This panel closes the bottom of a cabinet that houses switchgear, keeps dust out and carries nothing but what someone lays in it. From the centre of the opening, at the level of the rails' top faces, steel rails 40 mm high stand at ±260 mm across and ±220 mm front to back, and the panel's top must lie level with them; it is fitted from below. Hands meet its edges during fitting and wiring, and 50 are needed a year for indoor use.

An opening of 520 × 440 mm between welded rails is never quite true, so a panel cut to size would either jam or rattle. This one is a shallow tray of 1.5 mm DC01 with four lips 18 mm deep, folded 3° short of square. Its face is about 2 mm smaller than the opening and goes in first. The lips' free edges measure the full 520 × 440 mm and close on the rails as the tray is tapped up.

The lips also stiffen the thin sheet and give a line to weld along from below. Their ends are cut back at the corners, so that the four folds don't run into each other. That leaves a hole about 4.4 mm square in each corner of the opening, which would let dust in. So once the panel is welded in, these holes and the seams along the rails are filled with sealer, before the cabinet is coated. The sealer is a stiff paste that stays put in a gap of this size, takes paint, and bears the oven if the coating is baked.

The blank is laser cut and folded on the brake, which needs no tool of its own. Its edges are brushed to a 0.3 mm break for the hands that reach in.

The part in OpenSCAD (millimetres):

```openscad
// Cabinet floor.

$fn = 96;

SHEET = 1.5;
BRUSHED = 0.3;  // laser-cut edges that a hand meets are broken by this much
CAB_W = 600;
CAB_D = 520;
TUBE = 40;
OPENING_W = CAB_W - 2 * TUBE;
OPENING_D = CAB_D - 2 * TUBE;
PANEL_LIP = 18;
PANEL_FLARE = 3;

edge = BRUSHED;
eps = 0.01;

// The section inside a folded sheet's outer face, depth below that face; the lips run on past their free edges.
module inside(w, lip, flare, depth) {
    inset = lip * tan(flare);
    offset(r = 2 * SHEET - depth)
        offset(delta = -2 * SHEET)
            polygon([
                [w / 2 + inset, -2 * lip],
                [w / 2 - inset, 0],
                [inset - w / 2, 0],
                [-w / 2 - inset, -2 * lip]
            ]);
}

// All that lies below the free edges of the two lips, with the bevels of those edges.
module below_lips(w, lip, flare, size) {
    // u runs through the sheet from its outer face, v up the lip from its free edge
    bevels = [
        for (p = [[-eps, size + eps], [size, 0], [SHEET - size, 0], [SHEET + eps, size + eps]])
            [w / 2 - p[0] * cos(flare) - p[1] * sin(flare),
             -lip - p[0] * sin(flare) + p[1] * cos(flare)]
    ];
    polygon(concat(
        [[w / 2 + lip, -3 * lip]],
        bevels,
        [for (i = [3:-1:0]) [-bevels[i][0], bevels[i][1]]],
        [[-w / 2 - lip, -3 * lip]]
    ));
}

// A sheet with two lips folded down, w over their edges, extruded along z; its square edges are broken by size.
module folded(w, length, lip, flare, size) {
    difference() {
        hull() {
            linear_extrude(length - 2 * size, center = true)
                inside(w, lip, flare, 0);
            linear_extrude(length, center = true)
                inside(w, lip, flare, size);
        }
        linear_extrude(length + 2, center = true)
            inside(w, lip, flare, SHEET);
        // bevels along the inner face, at both ends
        for (side = [0, 1])
            mirror([0, 0, side])
                hull() {
                    translate([0, 0, length / 2 - size])
                        linear_extrude(eps)
                            inside(w, lip, flare, SHEET);
                    translate([0, 0, length / 2 + eps])
                        linear_extrude(eps)
                            inside(w, lip, flare, SHEET - size - eps);
                }
        linear_extrude(length + 2, center = true)
            below_lips(w, lip, flare, size);
    }
}

// A sheet with its face on z = 0 and four lips folded down, w by h over their edges; the corners are relieved.
module tray(w, h, lip, flare = 0, size = 0) {
    inset = lip * tan(flare);
    relief = 4 * SHEET + 1 + 2 * inset;
    union() {
        rotate([90, 0, 0])
            folded(w, h - relief, lip, flare, size);
        rotate([90, 0, 90])
            folded(h, w - relief, lip, flare, size);
    }
}

// Its face is 2 smaller than its opening in the welded frame, and goes in first; tapped home, the open lips close on the tubes.
// Once it is welded in, its seams and the holes at its corners are filled with sealer.
module panel(w, h) {
    tray(w, h, PANEL_LIP, PANEL_FLARE, edge);
}

panel(OPENING_W, OPENING_D);
```
